A nylon pinion sits on the 8 mm D-shaft of a ventilator's motor. The D takes the torque, but the pinion must also be kept from wandering along the shaft. An M3 × 6 set screw does that, bearing on the shaft's flat, which lies 3 mm from the axis. Nylon won't hold its thread for long, so the thread needs a carrier of its own.

The pinion's hub is 11.95 mm in diameter and 7 mm long, with a clearance hole for the screw 3.5 mm from its end. Beyond that end come the mounting plate, after 0.5 mm, with a 38 mm opening round the shaft, and the motor, after 3.9 mm. Around the hub there is room up to a radius of 25 mm. The screw must not stand out, since the shaft turns at 200 rpm. 30 a year.

The screw decides the size. Its tip rests 3 mm from the axis and it is 6 mm long, so its outer end lies at a radius of 9 mm. A ring 18 mm across wouldn't quite hide it: its surface would curve down to 8.87 mm over the screw's edges, which would therefore stand out by 0.13 mm, or by 0.37 mm if the screw is 0.24 mm too long, as its tolerance allows. So the ring is 19 mm across; its surface lies at 9.38 mm there and covers even the longest screw, at 9.24 mm.

The 12 mm bore slips over the 11.95 mm hub. That leaves a wall of 3.5 mm. The screw fills 3 mm of it, which is six turns of M3 thread in steel. The ring is 7 mm long like the hub, so it stays clear of the motor, and the tapped hole sits in the middle at 3.5 mm. Once tightened, the screw also keeps the ring in place.

Free-cutting steel turns, drills and taps cleanly. The ring is turned and reamed, then cross-drilled and tapped in a jig. The edges of both end faces have 0.3 mm chamfers, and blackening gives it some protection against rust.

CAD program (CadQuery, mm):

```python
"""Pinion collar."""

import cadquery as cq

EDGE = 0.3
PINION_HUB = 12
PINION_HUB_L = 7
COLLAR_D, COLLAR_THREAD = 19, 3  # a steel ring round that hub carries the set screw


def make_ring(bore, outside, length, edge=0.0):
    """A sleeve or washer that stands on z = 0."""
    ring = cq.Workplane("XY").circle(outside / 2).circle(bore / 2).extrude(length)
    if edge:
        ring = ring.edges("%CIRCLE").chamfer(edge)
    return ring


screw_hole = (
    cq.Workplane("XZ", origin=(0, 0, PINION_HUB_L / 2))
    .circle(COLLAR_THREAD / 2)
    .extrude(-COLLAR_D)
)
collar = make_ring(PINION_HUB, COLLAR_D, PINION_HUB_L, EDGE).cut(screw_hole)

result = collar
```
